- Plain bearing for the finger joints of a prosthetic hand; the same part serves two places.
- Both have a steel pin of 3.96 mm and an aluminium seat of 5.5 mm bore.
- Knuckle: the seat is 7.1 mm deep, from the side face to a slot in which a gear turns. Nothing may stand into the slot.
- Middle joint: the seat is 3.4 mm deep from the side face, then opens into a pocket 4.4 mm deep. A spring of 6.6 mm inside diameter sits there, and tightens to about 6.3 mm.
- At both side faces the bush should stand 0.05 mm proud, to take the rub of the next link.
- Worst load at most about 1,300 N at rest, at the knuckle; swings of 90 to 99 degrees.
- No seals, little grease.
- 2,400 a year.

A steel pin swinging in an aluminium link would wear it, so the joint gets a phosphor bronze sleeve, turned from 6 mm bar.

The outside is 5.53 mm, a 0.03 mm press in its seat, and it passes inside the spring even when that is wound tight. The bore is 4 mm. Pressing takes up part of the 0.04 mm of play on the pin.

The knuckle sets the length. With 0.05 mm proud of the side face, 6.9 mm ends 0.25 mm short of the gear's slot. Even if this one bush took the whole 1,300 N, the pressure would be about 47 MPa. In the middle joint the same length runs on 3.45 mm into the pocket, and the spring coils round it. Both ends have their edges broken by 0.15 mm, so it can be pressed in either way round.

The model, in CadQuery:

```python
"""Long bush."""

import cadquery as cq

PRESS = 0.03  # interference in the seat, added to the bush's outside
SHAFT_D = 4
BUSH_D = 5.5
BUSH_LONG = 6.9

bore = SHAFT_D
d = BUSH_D + PRESS
length = BUSH_LONG
edge = 0.15

result = (
    cq.Workplane("XY")
    .circle(d / 2)
    .circle(bore / 2)
    .extrude(length)
    .faces("<Z or >Z")
    .edges()
    .chamfer(edge)
)
```
